A sensor under each parked pod has a sprung button that the pod's base presses. The pedestal sets the sensor's height. Its middle is x 0, y 0; heights are from the floor strip.

- Below: a foot plate, 105 x 60 x 6 mm, on the strip. Two M6 screws at x ±30, y 0 reach 12 mm above it.
- Above: the sensor, 52 mm (x) by 60 mm (y). Two M5 screws at x ±17.5, y -21.5 reach 8 mm below its underside.
- The button's top is 31 mm above the sensor's underside. It switches after 1.4 mm and stops at 5 mm.
- A seated pod's base lies at 51 to 53 mm.
- The sensor's lead comes up the middle, with a plug for an 11 x 8 mm opening.
- Shelf beams stand at y ±45.
- A hand may press down with 250 N.
- Cleanroom, wiped with alcohol and water; 1200 a year.

Height is what this part is for. With 6 mm of foot, 18.1 mm of pedestal and 31 mm of sensor, the free button stands at 55.1 mm. A pod then presses it by 2.1 to 4.1 mm, past the switching point and short of the stop.

It is milled from 6061-T6 bar in two setups, tumbled and anodised. Milling holds the height, and aluminium takes the threads directly.

The top is a 105 x 60 mm table, 7 mm thick, which bears the whole sensor and leaves 15 mm to each beam. Under it is a neck of 87 x 52 mm. The first setup cuts the neck, and the second grips it to finish the top. The neck can't be much under 52 mm wide: the M5 threads are 9.5 mm deep, go on below the table and come within 2 mm of its side.

The M6 holes from below are blind and stop about 1 mm under the top. A 14 mm bore passes the plug, which measures at most 13.6 mm across its corners.

The part in OpenSCAD (millimetres):

```openscad
// Pedestal. Here z = 0 is its underside, which lies on the foot plate, 6 above the floor strip.

$fn = 96;

THREAD_PITCH = [[4, 0.7], [5, 0.8], [6, 1], [10, 1.5]];
DRILL_POINT = 118;
LEAD_BORE = 14;
DATUM_UP = 50;                    // from the floor strip to the shoulders of the pins that carry the pod
SENSOR_SCREWS = [[-17.5, -21.5], [17.5, -21.5]];
BUTTON_TOP = 31;
SEATED = 3.1;
POD_GAP = 2;                      // a seated pod's base lies 1 to 3 above the pins' shoulders
SENSOR_UP = DATUM_UP + POD_GAP + SEATED - BUTTON_TOP;
PEDESTAL_L = 105;
PEDESTAL_W = 60;
TABLE_T = 7;
FOOT_T = 6;
PEDESTAL_H = SENSOR_UP - FOOT_T;
NECK_L = 87;
NECK_W = 52;
PEDESTAL_R = 1;
PEDESTAL_TAP = 13.5;
SENSOR_TAP = 9.5;
PEDESTAL_SCREWS = [[-30, 0], [30, 0]];
eps = 0.01;

function slope(height, angle) = height * tan(angle);

function thread_pitch(size) = lookup(size, THREAD_PITCH);

function drill_depth(size, tap_depth) = tap_depth + 2 * thread_pitch(size);

// The room of a tapped or reamed hole under z = 0, with the drilled hole of radius core and the drill's point.
module blind_hole(size, depth, core, deep) {
    rotate_extrude()
        polygon([
            [0, eps],
            [0, -deep - slope(core, 90 - DRILL_POINT / 2)],
            [core, -deep],
            [core, -depth],
            [size / 2, -depth],
            [size / 2, eps]
        ]);
}

module blind_thread(size, depth) {
    blind_hole(size, depth, (size - thread_pitch(size)) / 2, drill_depth(size, depth));
}

module pedestal() {
    difference() {
        union() {
            linear_extrude(PEDESTAL_H)
                offset(r = PEDESTAL_R)
                    square([NECK_L - 2 * PEDESTAL_R, NECK_W - 2 * PEDESTAL_R], center = true);
            translate([-PEDESTAL_L / 2, -PEDESTAL_W / 2, PEDESTAL_H - TABLE_T])
                cube([PEDESTAL_L, PEDESTAL_W, TABLE_T]);
        }
        translate([0, 0, -eps])
            cylinder(h = PEDESTAL_H + 2 * eps, r = LEAD_BORE / 2);
        for (p = PEDESTAL_SCREWS)
            translate([p[0], p[1], 0])
                rotate([180, 0, 0])
                    blind_thread(6, PEDESTAL_TAP);
        for (p = SENSOR_SCREWS)
            translate([p[0], p[1], PEDESTAL_H])
                blind_thread(5, SENSOR_TAP);
    }
}

pedestal();
```
